Two upright cheeks carry a robot's chest above its bowing axis, and this part ties them together behind that axis so that the frame does not rack under 30 N m of side load. With the axis as datum, the cheeks' inner faces are 110 mm apart and offer M4 screws 53 mm behind it, at heights 0 and 48 mm; a heat sink, 78 mm wide and reaching from 18 to 60 mm high, hangs on the rear face, 58 mm behind, by two M3 screws 66 mm apart at height 23, and carries on its front a 70 x 26 x 14 mm motor drive centred at height 45. The part must clear a fixed motor housing of 46 mm radius round the axis, another motor whose underside lies at height 64, and a fixed foot whose screw heads end 37 mm below the axis while the frame leans back up to 22°; two are needed a year, for indoor use.

The space is a slot between a motor in front and a heat sink behind, so the tie is a flat 10 mm plate, milled from 6061 and anodised. Its front face stands 48 mm behind the axis, 2 mm clear of the motor housing.

Ten millimetres also leaves 3 mm of metal on each side of the M4 threads, which are tapped 9.2 mm deep into the ends. Two screws at each end, 48 mm apart, resist racking.

The top is cut out 73 mm wide down to height 30. The drive sits in this notch directly on the heat sink, so its heat does not have to cross a joint with this plate. The two arms beside it end at height 60, 4 mm under the upper motor. The lower edge stops 12 mm below the axis; leaning back 22°, its rear corner sinks to 33 mm and still clears the foot. The M3 heads are sunk in the front face. A shallow rear pocket and an upright slot complete the plate.

CAD program (CadQuery, mm):

```python
"""Waist back."""

import cadquery as cq

CHEEK_X = 55
BACK_Y, BACK_T = -48, 10
PITCH = {2: 0.4, 2.5: 0.45, 3: 0.5, 4: 0.7, 5: 0.8, 6: 1, 8: 1.25, 10: 1.5}
CLEAR = {2: 2.4, 2.5: 2.9, 3: 3.4, 4: 4.5, 5: 5.5, 6: 6.6, 8: 9}
SINK_D = {2: 4.4, 2.5: 5, 3: 6, 4: 8, 5: 10, 6: 11, 8: 15}


def at_y(y):
    """A sketch plane with x and z as its axes, extruded toward -y."""
    return cq.Workplane("XZ", origin=(0, y, 0))


def tap(body, places, m, depth):
    """Blind threaded holes, with the core drilled deeper than the thread."""
    body = body.pushPoints(places).hole(m, depth)
    return body.pushPoints(places).hole(m - PITCH[m], depth + 1.6 * PITCH[m])


def mirrored(*half):
    """The corners of a polygon that is symmetric about its upright axis."""
    return [*half, *((-x, z) for x, z in half[::-1])]


SINK_SCREWS = [(23, -33), (23, 33)]  # z, x
BACK_SCREWS = [(0, 0), (48, 0)]  # z, y from the middle of the plate

back = (
    at_y(BACK_Y)
    .polyline(mirrored((CHEEK_X, -12), (CHEEK_X, 60), (36.5, 60), (36.5, 30)))
    .close()
    .moveTo(-28, 4)
    .slot2D(20, 15, 90)
    .extrude(BACK_T)
    .edges("|Y")
    .edges(cq.selectors.BoxSelector((-37, -60, 29), (37, -40, 31)))
    .fillet(3.5)
)

pocket = (
    at_y(BACK_Y - BACK_T)
    .polyline(mirrored((43, -8), (43, 17), (8, 17), (8, 0)))
    .close()
    .extrude(-4)
    .edges("|Y")
    .edges(cq.selectors.BoxSelector((-9, -60, -1), (9, -50, 1)))
    .fillet(4)
    .edges("|Y")
    .edges(cq.selectors.BoxSelector((-9, -60, 16), (9, -50, 18)))
    .fillet(3.5)
    .edges("|Y")
    .edges(">X or <X")
    .fillet(6.5)
)
back = back.cut(pocket)

back = (
    back.copyWorkplane(cq.Workplane("ZX", origin=(0, BACK_Y, 0)))
    .pushPoints(SINK_SCREWS)
    .cboreHole(CLEAR[3], SINK_D[3], 3.5)
)

for side in (1, -1):
    cheek = cq.Plane(
        origin=(side * CHEEK_X, BACK_Y - BACK_T / 2, 0),
        xDir=(0, 0, 1),
        normal=(side, 0, 0),
    )
    back = tap(back.copyWorkplane(cq.Workplane(cheek)), BACK_SCREWS, 4, 9.2)

result = back
```
